This skin closes the rear end of a robot's electronics cabinet and wraps round both corners. It stands between two 5 mm steel rings, 487 mm apart, whose outline is 1,000 × 700 mm with R110 corners, and is joined to them from inside. On each long side it ends 375 mm behind the cabinet's middle, where one edge meets a side panel with a 29 mm deep flange and the other a door frame set 29 mm behind the outer face. A recessed stop button in an M80 cup with a Ø92 rim sits 50 mm off the centreline toward the door, 408 mm above the lower ring. A separate frame carries the machine's loads, so the skin sees only hands, knocks and the door, which is hinged beside it and swings open 110° until its outer face meets this skin's edge; 100 a year, indoors.

Since the frame carries the load, thin sheet will do: 1.5 mm DC01, laser-cut as one blank. The two R110 corners are rolled to lie on the rings, which then hold the shape.

Each side runs 125 mm forward from the end face and finishes in a jamb folded 29 mm inward, with a 1.5 mm inside radius. The fold does four jobs. It stiffens the free edge, it gives the side panel's flange a matching face to weld to, and on the other side it reaches back to the door frame, so the opening has a finished edge. There its rounded corner also stops the open door, over the door's full height.

The stop button's cup passes through an 80.5 mm hole, 0.25 mm clear all round, and its rim hides the cut. Cutting this hole in the flat costs nothing extra.

The square cut edges are brushed to a 0.3 mm break before folding, because fitters handle the panel by them. It is powder coated after welding.

CAD program (CadQuery, mm):

```python
"""Rear panel, drawn turned half round: +X points to the cabinet's rear and +Y to the door's side. The origin is the cabinet's middle, on top of the lower ring."""

import math
import cadquery as cq

LENGTH, CORNER = 1000, 110
WIDTH = 700
SILL_Z = 357
ROOF_Z = 862
EDGE_BREAK = 0.3  # on the cut edges of the large sheets that a hand meets
SKIN_T = 1.5
SKIN_R = 1.5
JAMB = 29
RING_T = 5
ROOF_T = 8
OPENING_X = (-375, 251)
TOP_Z = ROOF_Z - ROOF_T
PANEL_Z, PANEL_H = SILL_Z + RING_T, TOP_Z - SILL_Z - 2 * RING_T
END_STOP_Y = -50
END_STOP_Z = 770
CUP_D = 80
CUP_HOLE = CUP_D + 0.5


def break_edges(sheet, t):
    """Chamfers each cut on both sides of the sheet: all square edges, but for those through its thickness."""
    rims = sheet.edges("%CIRCLE or |X or |Y").filter(
        lambda e: not math.isclose(e.Length(), t, abs_tol=1e-4)
    )
    jambs = sheet.edges("|Z").filter(
        lambda e: math.isclose(abs(e.Center().y), WIDTH / 2 - JAMB, abs_tol=1e-3)
    )
    return rims.add(jambs).chamfer(EDGE_BREAK)


def end_panel(start):
    """From the jamb at x = start round the end to the other jamb."""
    opening = (
        cq.Workplane("XY", origin=(start, 0, 0))
        .rect(4 * SKIN_T, WIDTH - 2 * JAMB)
        .extrude(PANEL_H)
    )
    return (
        cq.Workplane("XY", origin=(start, 0, 0))
        .box(LENGTH / 2 - start, WIDTH, PANEL_H, centered=(False, True, False))
        .edges("|Z and >X")
        .fillet(CORNER)
        .edges("|Z and <X")
        .fillet(SKIN_R + SKIN_T)
        .faces("|Z")
        .shell(-SKIN_T)
        .cut(opening)
    )


cup_hole = (
    cq.Workplane("YZ", origin=(LENGTH / 2, -END_STOP_Y, END_STOP_Z - PANEL_Z))
    .circle(CUP_HOLE / 2)
    .extrude(-SKIN_T)
)
panel = end_panel(-OPENING_X[0]).cut(cup_hole)

result = break_edges(panel, SKIN_T)
```
